This is the output of the arm's largest joint: it takes torque from the gear and turns the next link. Heights are from the end face of the fixed barrel, plus toward the driven link.

- The roller bearing's inner ring lies from -8 to -26, bore 36 mm, outside 110 mm, with twelve 9 mm through holes on a 56 mm circle.
- Behind it sits the gear's cup, bore 36 mm, with twelve M8 threads on a 56 mm circle, 16 mm deep.
- A lip seal in front of the bearing runs on 108 mm.
- The link slides over your part with a 138.02 mm bore, from +0.5 to a shoulder at +20, in a 9 mm wall. It can be reached only from outside and must go on one way only.
- A 20 mm cable tube is glued in on the axis.

Torque is 451 N m on average, 647 N m at repeated peaks. Two a machine, 20 a year.

Torque comes in on a 56 mm circle and leaves at 138 mm, and the part also has to centre bearing, gear and link. I turn it from 7075 in two chuckings, then drill and tap it in a jig.

A 35.98 mm spigot passes the bearing ring and enters the gear's cup by 4 mm, so both share one centre. Twelve M8 x 45 screws clamp flange, ring and cup. At 27 kN each, which takes class 12.9, and friction 0.15 they hold 12 x 27,000 x 0.15 x 0.028 = 1,360 N m, 2.1 times the peak. Their heads lie in a recess 74 mm wide and 16 mm deep.

A 108 mm neck carries the seal. Bare 7075 is far softer than the 45 HRC, about 450 HV, that a lip seal needs under it, so the lip would wear a groove and let grease out. Hard anodising can stay near 300 HV on this alloy. So I turn the neck to 107.9 mm, polish it without a spiral lead and, after drilling and tapping, have it plated with 0.05 mm of electroless nickel, which makes it 108 mm across. The drawing asks for at least 500 HV as plated, since a hardening bake would soften the 7075, and for Ra 0.2 to 0.8 when finished. All else is masked, so the fits, the threads and the clamped face stay bare. The 138 mm rim starts 0.5 mm above the barrel, so nothing rubs. Twelve radial M6 threads take the link's screws; at the peak each carries 647 / (12 x 0.069) = 781 N. One of them is 6 degrees out of step, so the link fits one way only.

The part in CadQuery (millimetres):

```python
"""Large output flange. Its spigot centres the bearing's inner ring and the flexspline."""

import cadquery as cq

SEAM = 0.5
SEAL = 8
PILOT_PLAY = 0.02
CLOCKING = 6

d, height = 138, 20
race = 110
tube = 20
pilot = 36
bearing = -SEAL - 18  # the back of the bearing

# Screws through the flange into the flexspline
flange_circle = 56
flange_count = 12
flange_m, flange_clearance = 8, 9

# Radial screws through a link's sleeve into the output flange
barrel_d = 156
sleeve_count = 12
m, pitch, length = 6, 1, 18
grip = barrel_d / 2 - 0.4 - d / 2  # from the head's seat to the thread

# The neck is drawn as finished: polished, then plated with 0.05 of electroless nickel for the seal's lip.
neck = race / 2 - 1
recess = flange_circle / 2 + max(7, flange_m + 1)
seat = tube / 2 + 0.02
spigot = (pilot - PILOT_PLAY) / 2

flange = (
    cq.Workplane("XZ")
    .polyline([
        (seat, bearing - 4), (spigot - 0.5, bearing - 4), (spigot, bearing - 3.5), (spigot, -SEAL),
        (neck - 0.5, -SEAL), (neck, 0.5 - SEAL), (neck, SEAM), (d / 2, SEAM),
        (d / 2, height - 1), (d / 2 - 1, height), (recess, height), (recess, 4), (seat, 4),
    ])
    .close()
    .revolve(360, (0, 0, 0), (0, 1, 0))
)

# Clearance holes
flange_holes = (
    cq.Workplane("XY", origin=(0, 0, 4))
    .polarArray(flange_circle / 2, 0, 360, flange_count)
    .circle(flange_clearance / 2)
    .extrude(bearing - 4)
)
flange = flange.cut(flange_holes)

# Tapped holes: blind, with room for the tap's lead.
rim = cq.Plane(origin=(d / 2, 0, height / 2 + SEAM), xDir=(0, 1, 0), normal=(1, 0, 0))
thread = cq.Workplane(rim).circle(m / 2).extrude(-(length + 2 * pitch - grip))
drill = cq.Workplane(rim).circle((m - pitch) / 2).extrude(-(length + 4 * pitch - grip))
tapped_hole = thread.union(drill)

# The first stands out of step, so that the link goes on one way only.
for k in range(sleeve_count):
    angle = 360 * (k + 0.5) / sleeve_count + CLOCKING * (k == 0)
    flange = flange.cut(tapped_hole.rotate((0, 0, 0), (0, 0, 1), angle))

result = flange
```
